The top of a diaphragm pump's head leads gas in and out through two valves. Datum: middle of its underside, z up; gas flows toward +x.
- Lower plate: 58 mm square. Spigots 7.2 mm wide and 2.5 mm high stand at (0, ±10), with M3 threads. A 2.4 mm pin, 2 mm high, stands at (20.5, 20.5).
- Valves at x = ±14: rubber rims of 20.6 mm, pressed flat by this plate. Flaps are 12 mm wide.
- Inlet, x = -14: this plate provides the seat, at z = -0.4. Outlet, x = 14: the flap lifts about 1 mm into this plate.
- Ports: G 1/8 at both ends, axis z = 8.8, faces at x = ±31. Each seals on an O-ring of 1.5 mm cord on a 9.73 mm land.
- M4 screws at the corners, 49 mm apart.
- 1 bar pressure difference; water and ethanol vapour.
- 10,000 a year.

PPS with 40% glass is stiff and withstands the vapours, and moulding forms seats and gas ways in one step. It cracks at notches, so the cored cells have R1.3 corners and R1.1 roofs, and the valve wells R0.9.

The plate is 16 mm high, cored from below to a 2.5 mm roof (2.1 mm under the grooves in its top) with 1.6 mm ribs.

The inlet seat is a ring slot 2.3 mm wide round a 5.6 mm post. The post backs the flaps, which a plain hole of 10.2 mm would let sag inward. Over the outlet, a 15 mm well lets the 12 mm flap lift.

Slides core both ports, which are then tapped, avoiding two unscrewing cores. Each O-ring sits in a 12.1 mm bore: the gap of 1.185 mm squeezes the cord by 21%.

Sunken corners leave 12.5 mm under the M4 screws. The M3 screws lie in deep bores with a recess for a cap, and a ramp lets a screwdriver lift it. An off-centre pin hole allows one position only, and an arrow shows the flow.

CAD program (CadQuery, mm):

```python
"""Head plate."""

import cadquery as cq

HEAD = 58
HEAD_SCREW_PITCH = 49
JOINT = 124.5
HEAD_TOP = 140.5
HEAD_H = HEAD_TOP - JOINT
NOTCH_H, NOTCH_R = 3.5, 4.8
GROOVE_PITCH, GROOVES = 4.5, 12
CELL_R, ROOF_R, WELL_R = 1.3, 1.1, 0.9  # inside the head plate: corners of its cells, their roofs, and the roofs of its wells
CENTRE_SCREW_Y, PLUG_D, PLUG_SUNK = 10, 9.4, 0.3
PLUG_BORE = 7.7
PLUG_T = 0.8
PRY_W = 3
SPIGOT_D, SPIGOT_H, CENTRE_SEAT = 7.2, 2.5, 5.5
KEY, KEY_D, KEY_H = (20.5, 20.5), 2.4, 2  # the plates shut one way round only
PORT_Z, PORT_X, PORT_BOSS = 133.3, 31, 14.2
G18 = 9.73
G18_CORE = 8.8
G18_DEPTH = 10
RING_SEAT_D, RING_SEAT_L, RING_MOUTH_D, RING_LEAD = 12.1, 2.7, 12.8, 0.8  # squeezes a 1.5 cord by 20 %
VALVE_X = 14
VALVE_D = 20.6
VALVE_POCKET = 1.6
FLAP_D = 12
FLAP_T = 0.8
INLET_WELL, OUTLET_WELL = (5.6, 10.2), (3, FLAP_D + 3)  # diameters of post and well


def turned(*points):
    """A solid of revolution about z through (radius, z) points."""
    return cq.Workplane("XZ").polyline(points).close().revolve(360, (0, 0), (0, 1))


def diamond(k):
    x, y = k * VALVE_X, k * CENTRE_SCREW_Y
    return [(x, 0), (0, y), (-x, 0), (0, -y), (x, 0)]


def rib_cells(valve_boss, screw_boss, port_rib):
    """The cored cells between the ribs of a plate."""
    cells = (
        cq.Sketch()
        .rect(HEAD - 4.4, HEAD - 4.4)
        # a diamond of ribs ties the four bosses
        .polygon(diamond(1.1), mode="s")
        .polygon(diamond(0.9), mode="a")
        .rarray(HEAD_SCREW_PITCH, HEAD_SCREW_PITCH, 2, 2)
        .rect(13, 13, mode="s")
        .reset()
        .rarray(1, 37.6, 1, 2)
        .rect(HEAD, 1.6, mode="s")
        .reset()
        .rarray(9.4, 40, 5, 2)
        .rect(1.6, 26, mode="s")
        .reset()
        .rarray(2 * VALVE_X, 1, 2, 1)
        .circle(valve_boss, mode="s")
        .reset()
        .rarray(HEAD - 10, 1, 2, 1)
        .rect(10, port_rib, mode="s")
        .reset()
        .rarray(1, 2 * CENTRE_SCREW_Y, 1, 2)
        .circle(screw_boss, mode="s")
        .reset()
        .clean()
    )
    return [cell for cell in cells.faces().vals() if cell.Area() > 20]


def port_core():
    """The cored bore of the +x port, in the head plate, with a lead-in for the O-ring and one for the thread."""
    end, seat = VALVE_X + 3.5, PORT_X - RING_SEAT_L
    bore = turned((0, end), (G18_CORE / 2 - 0.2, end), (G18_CORE / 2 - 0.05, seat - 0.6), (G18 / 2 + 0.1, seat), (RING_SEAT_D / 2, seat),
                  (RING_SEAT_D / 2, PORT_X - RING_LEAD), (RING_MOUTH_D / 2, PORT_X), (0, PORT_X))
    return bore.rotate((0, 0, 0), (0, 1, 0), 90).translate((0, 0, PORT_Z - JOINT))


def valve_wells():
    """A narrow ring in the inlet seat (-x), whose wide post backs the flaps, and the well over the outlet valve (+x)."""
    top = HEAD_H - 2.5
    wells = []
    for x, (post, d) in ((-VALVE_X, INLET_WELL), (VALVE_X, OUTLET_WELL)):
        well = turned((post / 2, -1), (d / 2, -1), (d / 2 - 0.15, top), (post / 2 + 0.15, top))
        wells.append(well.faces(">Z").edges().fillet(WELL_R).translate((x, 0, 0)))
    return wells


def head_cells():
    """The hollows between the head plate's ribs, rounded in every corner."""
    cells = rib_cells(VALVE_D / 2 + 0.1, PLUG_BORE / 2 + 1.55, G18 + 3)
    return (
        cq.Workplane()
        .newObject([cell.outerWire() for cell in cells])
        .toPending()
        .offset2D(-CELL_R)
        .offset2D(CELL_R)
        .extrude(HEAD_H - 2.5, taper=0.6)
        .faces(">Z")
        .edges()
        .fillet(ROOF_R)
    )


def head_plate_moulding():
    """Origin at the middle of the underside; gas enters at -x."""
    seat, ledge = (VALVE_POCKET - FLAP_T) / 2, HEAD_H - PLUG_SUNK - PLUG_T
    top = cq.Workplane(origin=(0, 0, HEAD_H))

    plate = cq.Workplane().rect(HEAD - 2, HEAD - 2).offset2D(1).extrude(HEAD_H, taper=0.6)
    plate = plate.union(
        cq.Workplane("YZ", origin=(-PORT_X, 0, PORT_Z - JOINT)).circle(PORT_BOSS / 2).extrude(2 * PORT_X)
    )

    notch_pitch = HEAD_SCREW_PITCH - 2 * NOTCH_R + 20
    plate = plate.cut(
        top.rarray(notch_pitch, notch_pitch, 2, 2)
        .rect(20 - 2 * NOTCH_R, 20 - 2 * NOTCH_R)
        .offset2D(NOTCH_R)
        .extrude(-NOTCH_H, taper=1)
    )
    plate = plate.cut(top.rarray(1, GROOVE_PITCH, 1, GROOVES).rect(HEAD, 1).extrude(-0.4))
    # the way of the gas
    plate = plate.cut(top.polyline([(16, -1.2), (21, 0), (16, 1.2)]).close().extrude(-0.3))

    plate = plate.cut(head_cells())
    plate = plate.cut(cq.Workplane().pushPoints([KEY]).circle(KEY_D / 2 + 0.2).extrude(KEY_H + 0.3))
    plate = plate.union(cq.Workplane().center(-VALVE_X, 0).circle(FLAP_D / 2 + 0.5).extrude(-seat))  # inlet seat
    plate = plate.union(cq.Workplane().center(VALVE_X, 0).circle(2).extrude(-seat))
    for bore in (port_core(), port_core().rotate((0, 0, 0), (0, 0, 1), 180), *valve_wells()):
        plate = plate.cut(bore)

    screw_hole = turned((0, 0), (2.4, 0), (2.25, HEAD_H - NOTCH_H), (0, HEAD_H - NOTCH_H))
    for x in (-HEAD_SCREW_PITCH / 2, HEAD_SCREW_PITCH / 2):
        for y in (-HEAD_SCREW_PITCH / 2, HEAD_SCREW_PITCH / 2):
            plate = plate.cut(screw_hole.translate((x, y, 0)))

    centre_hole = turned(
        (0, 0), (SPIGOT_D / 2 + 0.15, 0), (SPIGOT_D / 2 + 0.15, SPIGOT_H), (1.7, SPIGOT_H), (1.7, CENTRE_SEAT),
        (PLUG_BORE / 2 - 0.1, CENTRE_SEAT), (PLUG_BORE / 2, ledge), (PLUG_D / 2, ledge), (PLUG_D / 2, HEAD_H), (0, HEAD_H),
    )
    for y in (-CENTRE_SCREW_Y, CENTRE_SCREW_Y):
        plate = plate.cut(centre_hole.translate((0, y, 0)))

    # a ramp leads a screwdriver under each cap's flange
    ramp = (
        cq.Workplane("YZ", origin=(-PRY_W / 2, CENTRE_SCREW_Y + PLUG_BORE / 2, HEAD_H))
        .polyline([(-0.4, 0), (-0.4, -2.8), (2.4, 0)])
        .close()
        .extrude(PRY_W)
    )
    return plate.cut(ramp).cut(ramp.mirror("XZ"))


port = cq.Workplane("YZ", origin=(PORT_X, 0, PORT_Z - JOINT))
thread = port.circle(G18 / 2).extrude(-G18_DEPTH)
thread = thread.union(port.circle(G18_CORE / 2).extrude(-(G18_DEPTH + 1.5)))

result = head_plate_moulding().cut(thread).cut(thread.mirror("YZ"))
```
